The worm of a rotary table pushes with up to 4.4 kN in either direction, and this part keeps its pair of thrust bearings, 47 mm in outside diameter, against a shoulder in their iron sleeve. Starting at the bearings' outer end face, the sleeve has a plain relief for 3 mm and then an M50 × 1.5 thread up to 16 mm, and it is open at that end during assembly; a lock nut of 32 mm diameter and 9.6 mm length turns with the worm in the middle and must not be touched. It is fitted with a hand tool and locking compound, sits in oil, and is needed 600 times a year.

Only the bearings' outer rings may be pressed, while the worm's lock nut turns inside. A threaded ring does this in the space beside the nut. I turn it from C45, face it to length and blacken it.

The bore is 40 mm, which leaves 4 mm round the 32 mm nut. The bearing's outer corner is rounded by about 1 mm, so the ring presses on it between 40 and 45 mm: 4.4 kN on 334 mm² is about 13 MPa.

It is 12 mm wide. The first 3 mm lie in the sleeve's relief, so 9 mm is left for the M50 × 1.5 thread, less a 1 mm chamfer at the outer end. The outer end stays 4 mm inside the thread's mouth.

Under the thread the wall is only about 4 mm thick. Two 2.5 mm holes, 4 mm deep, on a 44.4 mm circle fit into it and take a pin spanner from the open end.

CAD program (CadQuery, mm):

```python
"""Carrier ring. z = 0 is its outer end, with the spanner holes; the end at z = 12 presses on the bearings."""

import cadquery as cq

RING_D = 50                                              # M50 x 1.5
RING_W = 12
RING_BORE = 40
PIN_CIRCLE_D = 44.4
PIN_D, PIN_DEPTH = 2.5, 4

RING_PINS = (
    cq.Workplane("XY")
    .polarArray(PIN_CIRCLE_D / 2, 0, 360, 2)
    .circle(PIN_D / 2)
    .extrude(PIN_DEPTH)
)

# a chamfer at each end
CARRIER_RING = (
    cq.Workplane("XY")
    .circle(RING_D / 2)
    .extrude(RING_W)
    .faces("<Z or >Z")
    .edges()
    .chamfer(1)
    .faces(">Z")
    .workplane()
    .hole(RING_BORE)
)

result = CARRIER_RING.cut(RING_PINS)
```
